This part joins a brushless motor's magnet ring to its shaft and carries the propeller's adapter. Take z = 0 on the magnet ring's top face, on the axis. The steel ring is 41 mm outside and 38.4 mm in its bore, with magnets up to z = -2.6. The still windings reach radius 16.5 mm and z = -0.3, and the still bearing post in their middle, 14 mm across, reaches z = 6.4. The 5 mm shaft is held from z = 7 upward, and a spring washer 7.6 mm across presses up against z = 7. The adapter sits at z = 10, is centred by a 9 mm pilot up to z = 14, and takes three M2.5 screws on a 12.4 mm radius. It passes 0.68 N m and 35 N of lift at up to 6,000 rpm. Cooling air must get out, but nothing over 1 mm may get in. Outdoors; 16,000 a year.

Magnets, shaft and propeller must share one axis at 6,000 rpm. I turn the bell from 6061-T6 bar, which gives true diameters for all three, and anodise it against the weather.

A short spigot, 0.03 mm smaller in radius than the ring's bore, centres the magnet ring for gluing. The wall above it is 2.4 mm thick and flush with the ring at 41 mm. The top is 3 mm thick. The shaft is pressed into a bore 7 mm long that runs up through the 9 mm pilot, so the pilot also lengthens the grip.

The three adapter screws share the peak torque: 0.68 N m / 12.4 mm / 3 = 18 N each, which 3 mm of thread in the top carries easily.

For air there are three tiers of six slots. A 40 mm disc cutter, 1 mm thick, goes 3.2 mm deep, so it just breaks through the wall and leaves solid pillars between the slots. Tumbling takes off the burrs.

The model, in build123d:

```python
"""Motor bell. The magnet ring's top face, z = 0 in the brief, lies at z = 31 here."""

import math
from collections import namedtuple
from build123d import *

CUT = Mode.SUBTRACT
TAP_PITCH = {2: 0.4, 2.5: 0.45, 3: 0.5, 4: 0.7, 6: 0.75}
Drilled = namedtuple("Drilled", "at along d depth tap ream flat", defaults=(0, False, False))  # tap: depth of the thread; flat: a counterbore
DOWN = (0, 0, -1)


def sin(degrees):
    return math.sin(math.radians(degrees))


def cos(degrees):
    return math.cos(math.radians(degrees))


def tan(degrees):
    return math.tan(math.radians(degrees))


def circle_of(radius, count, start=0):
    return [(radius * cos(start + 360 * k / count), radius * sin(start + 360 * k / count)) for k in range(count)]


MOTOR_D = 41
BEARING_BORE = 5
HUB_FIT = 0.03
PRESS_D = BEARING_BORE - HUB_FIT
BELL_CEILING = 38
BELL_TOP = 41
IRON_TOP = 31
IRON_BORE = 38.4
MAGNET_TOP = 28.4
SLOT_W, SLOT_DISC, SLOT_DEPTH, SLOT_COUNT = 1, 40, 3.2, 6
BELL_SLOTS = (32, 34.1, 36.2)
PILOT_D, PILOT_TOP, BELL_LOW, BELL_SPIGOT = 9, 45, MAGNET_TOP + 0.1, IRON_BORE / 2 - 0.03
BELL_OUT = [(BELL_SPIGOT - 0.3, BELL_LOW), (BELL_SPIGOT, BELL_LOW + 0.3), (BELL_SPIGOT, IRON_TOP), (MOTOR_D / 2, IRON_TOP), (MOTOR_D / 2, 39), (19, BELL_TOP), (PILOT_D / 2, BELL_TOP),
            (PILOT_D / 2, PILOT_TOP - 0.4), (PILOT_D / 2 - 0.4, PILOT_TOP)]
BELL_IN = [(18.1, BELL_LOW), (18.1, BELL_CEILING), (PRESS_D / 2 + 0.3, BELL_CEILING), (PRESS_D / 2, BELL_CEILING + 0.3), (PRESS_D / 2, PILOT_TOP)]
ADAPTER_SCREWS = circle_of(12.4, 3, 60)
BELL_HOLES = [Drilled((x, y, BELL_TOP), DOWN, 2.5, 5, 4) for x, y in ADAPTER_SCREWS]


def inset_corners(points, inset):
    """The corners (x, y, radius) of an outline whose sides are moved in, all alike or each by its own amount."""
    count = len(points)
    moves = inset if isinstance(inset, list) else [inset] * count
    spots = [Vector(p[0], p[1]) for p in points]
    hand = math.copysign(1, sum(spots[k - 1].cross(spots[k]).Z for k in range(count)))
    corners = []
    for k, spot in enumerate(spots):
        before, after = (spot - spots[k - 1]).normalized(), (spots[(k + 1) % count] - spot).normalized()
        turn = before.cross(after).Z
        moved = spot + (after * moves[k - 1] - before * moves[k]) * (hand / turn)
        radius = points[k][2] if len(points[k]) > 2 else 0
        shrink = (moves[k - 1] + moves[k]) / 2 * math.copysign(1, turn * hand)
        corners.append((moved.X, moved.Y, radius and max(radius - shrink, min(radius, 0.4))))
    return corners


def sketch(points, inset=0):
    """The face inside an outline of (x, y) or (x, y, corner radius)."""
    corners = inset_corners(points, inset)
    spots = [Vector(x, y) for x, y, _ in corners]
    ends, edges = [], []
    for k, (spot, (_, _, radius)) in enumerate(zip(spots, corners)):
        back, on = (spots[k - 1] - spot).normalized(), (spots[(k + 1) % len(spots)] - spot).normalized()
        half = math.acos(back.dot(on)) / 2
        run = radius / math.tan(half)
        ends.append((spot + back * run, spot + (back + on).normalized() * (radius / math.sin(half) - radius), spot + on * run))
    for k, (start, middle, end) in enumerate(ends):
        if corners[k][2]:
            edges.append(Edge.make_three_point_arc(start, middle, end))
        edges.append(Edge.make_line(end, ends[(k + 1) % len(ends)][0]))
    return Face(Wire(edges))


def spun(profile, plane=Plane.XY, mode=Mode.ADD):
    """A (radius, z) outline revolved about the plane's normal."""
    return revolve(plane * (Plane.XZ * sketch(profile)), Axis(plane.origin, plane.z_dir), mode=mode)


def drill(holes):
    """Drilled, reamed and tapped holes; depth runs to the drill's point or the reamer's end, threads stand at their major diameter."""
    tools = []
    for hole in holes:
        r = (hole.d - TAP_PITCH[hole.d] if hole.tap else hole.d) / 2
        mouth = [(hole.d / 2, -0.6), (hole.d / 2, hole.tap), (r, hole.tap)] if hole.tap else [(r, -0.6)]
        cone = 0 if hole.flat else r * tan(31)
        bottom = [(r, hole.depth), (0, hole.depth + cone)] if hole.ream else [(r, hole.depth - cone), (0, hole.depth)]
        outline = Plane.XZ * sketch([(0, -0.6), *mouth, *bottom])
        tools.append(Plane(hole.at, z_dir=hole.along) * Solid.revolve(outline, 360, Axis.Z))
    add(tools, mode=CUT)


def cooling_slots(heights):
    reach = MOTOR_D / 2 - SLOT_DEPTH + SLOT_DISC / 2
    with Locations(*((x, y, z + SLOT_W / 2) for z in heights for x, y in circle_of(reach, SLOT_COUNT))):
        Cylinder(SLOT_DISC / 2, SLOT_W, mode=CUT)


with BuildPart() as bell:
    spun(BELL_OUT + BELL_IN[::-1])
    cooling_slots(BELL_SLOTS)
    drill(BELL_HOLES)

result = bell.part
```
